Wanted: one part that joins a gripper and a depth camera to a robot's tool flange, so that the camera keeps its aim at the jaws.

Datum: the flange's face and axis, "up" toward the camera.
- Flange to ISO 9409-1-50-4-M6: 31.5 mm pilot bore, four M6 threads on a 50 mm circle at 45°, a 6 mm dowel 25 mm below the axis standing 5 mm proud.
- Gripper, centred on the axis: back face 25 mm high and 54 wide, with four M3 threads 8 mm deep, 6 mm above and below the axis and 21 mm to each side.
- Camera: back face 25 mm high and 90 wide, centred 74 mm above the axis. Two M3 threads 45 mm apart, 6 mm deep. Its 4 mm lead leaves the back 36 mm to one side of the middle and must stay free.

The gripper's back may stand up to 20 mm off the flange. Everything on the flange weighs up to 1.5 kg. The tool comes off for cleaning and must return to the same place. Humid air. 10 a year.

Camera and gripper must keep their places to each other, so one piece of 6061 carries both on the same front plane. It is milled from plate on both sides.

The body is a disc 64 mm across and 14 thick. A 31.45 mm spigot, 3 mm long, centres it in the flange, and a hole reamed for the 6 mm dowel sets its angle. The tool so returns to its place after cleaning.

The thickness comes from the screws. The gripper's M3 screws enter from behind, with their heads sunk 7 mm, so they go in before the bracket meets the flange. The M6 screws go in from the front beside the gripper: 7 mm lies under their heads, and the 6 mm heads stay below the face.

The camera is light, so its tab is only 6 mm thick. It is 30 mm wide at the disc and spreads to 60 behind the camera's two screws. Fillets of 5 mm join it to the disc.

The model, in FreeCAD:

```python
"""Camera bracket. z runs along the flange's axis toward the gripper, with the flange's face at z = 33; -x is up."""

import math
import FreeCAD as App
import Part
from FreeCAD import Vector

CLEAR = {2: 2.4, 2.5: 2.9, 3: 3.4, 4: 4.5, 5: 5.5, 6: 6.6}
COUNTERBORE = {2.5: 4.9, 3: 5.9, 4: 7.5, 5: 9, 6: 11}  # each leaves the head at least the play that the hole leaves the shank
PLAY = 0.05
LEAD_IN = 0.5
DOWEL_SLIP = 0.03
TOOL_D, TOOL_Z, TOOL_PILOT, TOOL_PCD = 64, 33, 31.5, 50  # ISO 9409-1-50-4-M6
BRACKET_T, TAB_T, TAB_W, CAMERA_OFF = 14, 6, 60, 74
BRACKET_Z = TOOL_Z + BRACKET_T
PZ = Vector(0, 0, 1)
NZ = Vector(0, 0, -1)
SIDES = (-1, 1)


def spot(x, y, z, way=PZ):
    """A place on a face; its z axis points out of the material."""
    return App.Placement(Vector(x, y, z), App.Rotation(PZ, way))


def ring(pcd, count, z, start=0):
    return [App.Placement(Vector(), App.Rotation(PZ, start + 360 * k / count)) * spot(pcd / 2, 0, z) for k in range(count)]


def moved(places, by):
    """The same places, further out along their own axes."""
    return [p * spot(0, 0, by) for p in places]


def drill(part, places, d, depth):
    for p in places:
        part = part.cut(Part.makeCylinder(d / 2, depth, p.multVec(Vector(0, 0, -depth)), p.Rotation.multVec(PZ)))
    return part


def counterbore(part, seats, m, grip, head):
    """Clearance holes below the seats, room for the heads above them."""
    part = drill(part, seats, CLEAR[m], grip)
    return drill(part, moved(seats, head), COUNTERBORE[m], head)


def outline(points, z):
    """A polygon at height z."""
    corners = [Vector(x, y, z) for x, y in points]
    return Part.Face(Part.makePolygon(corners + corners[:1]))


TOOL_SCREWS = ring(TOOL_PCD, 4, TOOL_Z, 45)
TOOL_DOWEL = spot(TOOL_PCD / 2, 0, TOOL_Z)
BRACKET_GRIP = 7
GRIPPER_SCREWS = [spot(s * 6, t * 21, BRACKET_Z, NZ) for s in SIDES for t in SIDES]
CAMERA_SCREWS = [spot(-CAMERA_OFF, s * 22.5, BRACKET_Z, NZ) for s in SIDES]


def make_camera_bracket():
    pilot_r = (TOOL_PILOT - PLAY) / 2
    section = [
        Vector(0, 0, TOOL_Z - 3),
        Vector(pilot_r - LEAD_IN, 0, TOOL_Z - 3),
        Vector(pilot_r, 0, TOOL_Z - 3 + LEAD_IN),
        Vector(pilot_r, 0, TOOL_Z),
        Vector(TOOL_D / 2, 0, TOOL_Z),
        Vector(TOOL_D / 2, 0, BRACKET_Z),
        Vector(0, 0, BRACKET_Z),
    ]
    disc = Part.Face(Part.makePolygon(section + section[:1])).revolve(Vector(0, 0, 0), PZ, 360)

    tab = [(-10, 15), (-45, 15), (10 - CAMERA_OFF, TAB_W / 2), (-CAMERA_OFF - 10, TAB_W / 2)]
    plate = outline(tab + [(x, -y) for x, y in reversed(tab)], BRACKET_Z - TAB_T).extrude(Vector(0, 0, TAB_T))
    uprights = [e for e in plate.Edges if abs(e.CenterOfMass.z - (BRACKET_Z - TAB_T / 2)) < 1e-4]
    plate = plate.makeFillet(5, uprights)

    bracket = disc.fuse(plate).removeSplitter()
    # the inner corners where the tab meets the disc
    corners = [e for e in bracket.Edges if abs(math.hypot(e.CenterOfMass.x, e.CenterOfMass.y) - TOOL_D / 2) < 1e-4 and e.CenterOfMass.x < 0]
    bracket = bracket.makeFillet(5, corners)

    bracket = counterbore(bracket, moved(TOOL_SCREWS, BRACKET_GRIP), 6, BRACKET_GRIP, BRACKET_T)
    bracket = counterbore(bracket, moved(GRIPPER_SCREWS, BRACKET_GRIP), 3, BRACKET_GRIP, BRACKET_T - BRACKET_GRIP)
    bracket = drill(bracket, moved(CAMERA_SCREWS, TAB_T), CLEAR[3], TAB_T)
    bracket = drill(bracket, moved([TOOL_DOWEL], 6), 6 + DOWEL_SLIP, 6)
    return bracket.removeSplitter()


result = make_camera_bracket()
Part.show(result)
```
